- Each drive in a prosthetic hand ends in a bronze wheel of 28 teeth. This worm turns it once in 28 turns, and must hold it when the current is off.
- Datum: the middle of the worm, over the wheel's axis, 13.85 mm from it. The wheel's pitch radius is 9.8 mm.
- Bearings at each end, 4 mm bore: a thrust bearing from 6.2 to 10.2 mm, then a ball bearing from 10.4 to 12.4 mm. On the motor's side a shim of about 0.3 mm, chosen at assembly, goes between worm and thrust bearing.
- Motor shaft: 2 mm, with a flat 0.75 mm from its centre. It reaches in to 7.9 mm from the datum, and may take no thrust.
- Loads: 0.2 N m from the motor, 251 N of thrust either way.
- Lithium grease with MoS2.
- 300 a year.

Holding without current calls for a small lead angle. The centres leave a pitch diameter of 2 × (13.85 - 9.8) = 8.1 mm, and a single start of module 0.7 gives 4.9 degrees, below the friction angle of greased steel on bronze, which is about 6 degrees at a friction of 0.1. The margin is thin: below a friction of 0.08 the worm no longer holds, and MoS2, polished flanks and shaking all work that way. So holding is not yet proven: a greased and run-in drive must bear 2.5 N m on its wheel without current, while it is shaken. If it creeps, the drives need a lithium grease without MoS2, and the same test again.

It is turned and threaded in one chucking from 42CrMo4, so thread and journals run true, then hardened. Journals and shoulders are ground, and the flanks polished to spare the bronze. The thread is 0.15 mm thinner than half the pitch, which leaves the softer wheel thicker teeth.

Journals of 3.99 mm slide into the bearings. The shoulders stand at 6.2 mm and, on the motor's side, at 5.9, where the shim fits. They pass the thrust straight to the bearings.

A flatted socket, 5.2 mm deep and 0.05 mm larger than the motor's shaft, takes torque but lets the shaft float. The rest is bored through at 2.2 mm, so that a broach can cut the flat. At 0.2 N m the hollow journal sees about 18 MPa of shear. Bending weighs more: the thread's side loads and the thrust, 4.05 mm off the axis, put up to 94 N on a ball bearing, 5.5 mm from the motor-side shoulder. That is about 91 MPa, or 96 MPa together with the shear, against a yield strength of 900 MPa or more. The bending reverses with every turn, and the sharp corner at the shoulder can treble it to about 270 MPa, still below the 500 MPa or so that hardened 42CrMo4 bears for good.

The part in build123d (millimetres):

```python
"""Worm. Single start, right hand, between its two journals; the motor's shaft floats in the socket, which passes torque only. The rest is hollow, for the broach.
The rear shoulder leaves room for the shim. The hard flanks are polished rather than ground"""

import math
from build123d import *

PIVOT_D = 4
SHAFT_D = 6
SHAFT_FLAT = 2
SLIDE_FIT = 0.01
PRESSURE_ANGLE = 20
WORM_MODULE = 0.7
WORM_D = 8.1
WORM_THINNING = 0.15  # the steel thread gives this much of its thickness to the bronze teeth
WORM_LEAD = math.pi * WORM_MODULE
WORM_HALF, WORM_SEAT, WORM_SOCKET, WORM_HOLLOW, SOCKET_PLAY = 4.9, 6.2, 5.2, 2.2, 0.05
SHIM_THICK = 0.3
THRUST_WIDTH = 4
PLAIN_WIDTH = 2
RACE_GAP = 0.2
WORM_SHOULDERS, THRUST_END = (WORM_SEAT - SHIM_THICK, WORM_SEAT), WORM_SEAT + THRUST_WIDTH
WORM_END = THRUST_END + RACE_GAP + PLAIN_WIDTH
MOTOR_SHAFT = 2
MOTOR_FLAT = 0.75


def peg(d, start, end, place=Pos()):
    """A cylinder along the z of a place."""
    return place * Solid.make_cylinder(d / 2, end - start, Plane.XY.offset(start))


def flatted(start, end, place=Pos(), d=SHAFT_D, flat=SHAFT_FLAT):
    """A bore or a shaft with one flat, on +x."""
    side = math.sqrt(d * d / 4 - flat * flat)
    rim = Wire([Edge.make_three_point_arc((flat, side, start), (-d / 2, 0, start), (flat, -side, start)), Edge.make_line((flat, -side, start), (flat, side, start))])
    return place * Solid.extrude(Face(rim), (0, 0, end - start))


def turned(*points):
    """A solid turned about z from radii and heights."""
    return Solid.revolve(Face(Wire.make_polygon([(r, 0, z) for r, z in points])), 360, Axis.Z)


WORM_TIP, WORM_ROOT, HOB_TIP = (WORM_D / 2 + depth * WORM_MODULE for depth in (1, -1.25, 1.25))
WORM_NECK = WORM_ROOT - 0.025


def worm_gap(radius):
    """The width of the worm's groove."""
    return WORM_LEAD / 2 + WORM_THINNING + 2 * (radius - WORM_D / 2) * math.tan(math.radians(PRESSURE_ANGLE))


journal, end, neck = (PIVOT_D - SLIDE_FIT) / 2, WORM_END, WORM_NECK
rear, front = ([(journal - 0.2, end), (journal, end - 0.2), (journal, shoulder), (neck, shoulder), (neck, WORM_HALF), (WORM_TIP, WORM_HALF)] for shoulder in WORM_SHOULDERS)
section = [(r, 0, way * worm_gap(r) / 2) for r, way in ((WORM_ROOT, -1), (WORM_TIP + 0.2, -1), (WORM_TIP + 0.2, 1), (WORM_ROOT, 1))]
groove = Solid.sweep(Face(Wire.make_polygon(section)), Edge.make_helix(WORM_LEAD, WORM_LEAD, WORM_D / 2), is_frenet=True)
with BuildPart() as worm:
    add(Rot(0, 0, 100) * turned((0, end), *rear, *[(r, -z) for r, z in front[::-1]], (0, -end)))
    for k in range(-3, 3):
        add(Pos(0, 0, k * WORM_LEAD) * groove, mode=Mode.SUBTRACT)
    add([flatted(end - WORM_SOCKET, end, Pos(), MOTOR_SHAFT + SOCKET_PLAY, MOTOR_FLAT + SOCKET_PLAY / 2), peg(WORM_HOLLOW, -end, end - WORM_SOCKET)], mode=Mode.SUBTRACT)

result = worm.part
```
